We need the window over a valve's position indicator, to be read from both sides and from above, and tight against hosing to IP65 at -10 to 50 °C. It stands on the flat top of a switch box cover, where, measured from the indicator shaft's axis, an O-ring of 1.8 mm cord lies on a 60 mm mean diameter in a groove 1.4 mm deep, and M4 threads for screws with 7 mm heads stand at (±26.5, ±26.5) mm. Beneath it a fixed mask, a spherical shell of 27.5 mm outer radius centred 2 mm below that face, has to be kept from lifting and has the stub of a moulding gate on its rim; there is 67 mm of height above the face, and the yearly need is 6,000.

Being on top of the valve, the window gets the knocks as well as the water. Polycarbonate is clear and tough enough for both, and injection moulding makes the shell, flange and screw lugs in one piece.

The inside is a sphere of 27.7 mm radius about the mask's own centre. That leaves 0.2 mm over the mask, so the mask can't lift out of its place. At the mouth the bore flares to 57 mm, about 1 mm clear of the mask's rim, so the gate stub doesn't hold the dome off its seal. The shell is 1.8 mm thick and rises 27.5 mm, well within the height allowed.

A flange 2.6 mm thick covers the O-ring and squeezes it by 0.4 mm, or 22%. The screws stand outside the ring, in cupped lugs that surround their heads. Each lug only just overlaps the round flange, so two webs, 1.8 mm thick, tie it to the shell; without them the screw would pull on a narrow neck.

CAD program (CadQuery, mm):

```python
"""Dome. The origin lies on the indicator shaft's axis, 49 mm below the cover's top face."""

from math import hypot, radians, sqrt, tan
import cadquery as cq


def corners(a, b):
    return [(a, b), (-a, b), (-a, -b), (a, -b)]


COVER_TOP = 49
POST_D = 11.5
CROWN_R = 33
DOME_R = 29.5
DOME_WALL = 1.8
DOME_CENTRE = COVER_TOP - 2
DOME_SCREWS = corners(26.5, 26.5)
DOME_LUG_H = 6.5
DOME_FLANGE_T = 2.6
MASK_R = 27.5
GATE_ROOM = 1  # the dome's mouth is flared clear of the gate on the mask's rim


def turned(profile, x=0, y=0):
    """Revolves a (radius, height) profile about a vertical axis that stands on the cover."""
    points = [(0, profile[0][1]), *profile, (0, profile[-1][1])]
    return (
        cq.Workplane("XZ", origin=(x, y, COVER_TOP))
        .polyline(points)
        .close()
        .revolve(360, (0, 0), (0, 1))
    )


def boss(d, height, draft=0, x=0, y=0):
    """A round boss or pocket that narrows away from its plane."""
    return turned([(d / 2, 0), (d / 2 - height * tan(radians(draft)), height)], x, y)


def cupola(r):
    """The part of a sphere about the dome's centre that lies above the cover."""
    rise = COVER_TOP - DOME_CENTRE
    return (
        cq.Workplane("XZ", origin=(0, 0, DOME_CENTRE))
        .moveTo(0, rise)
        .lineTo(sqrt(r**2 - rise**2), rise)
        .threePointArc((r * sqrt(0.5), r * sqrt(0.5)), (0, r))
        .close()
        .revolve(360, (0, 0), (0, 1))
    )


part = cupola(DOME_R).union(boss(2 * CROWN_R - 1, DOME_FLANGE_T, 2))

for x, y in DOME_SCREWS:
    web_l = POST_D + 1
    webs = (  # two webs tie each lug to the dome
        cq.Workplane(cq.Plane((x, y, COVER_TOP), (-x, -y, 0), (0, 0, 1)))
        .pushPoints([(web_l / 2, -3), (web_l / 2, 3)])
        .rect(web_l, DOME_WALL)
        .extrude(DOME_LUG_H, taper=1)
    )
    screw = turned(
        [(2.25, 0), (2.25, DOME_FLANGE_T), (3.8, DOME_FLANGE_T), (3.9, DOME_LUG_H)], x, y
    )
    part = part.union(boss(POST_D, DOME_LUG_H, 2, x, y)).union(webs).cut(screw)

part = part.cut(cupola(DOME_R - DOME_WALL))
part = part.cut(boss(2 * (MASK_R + GATE_ROOM), DOME_FLANGE_T, 25))

result = part
```
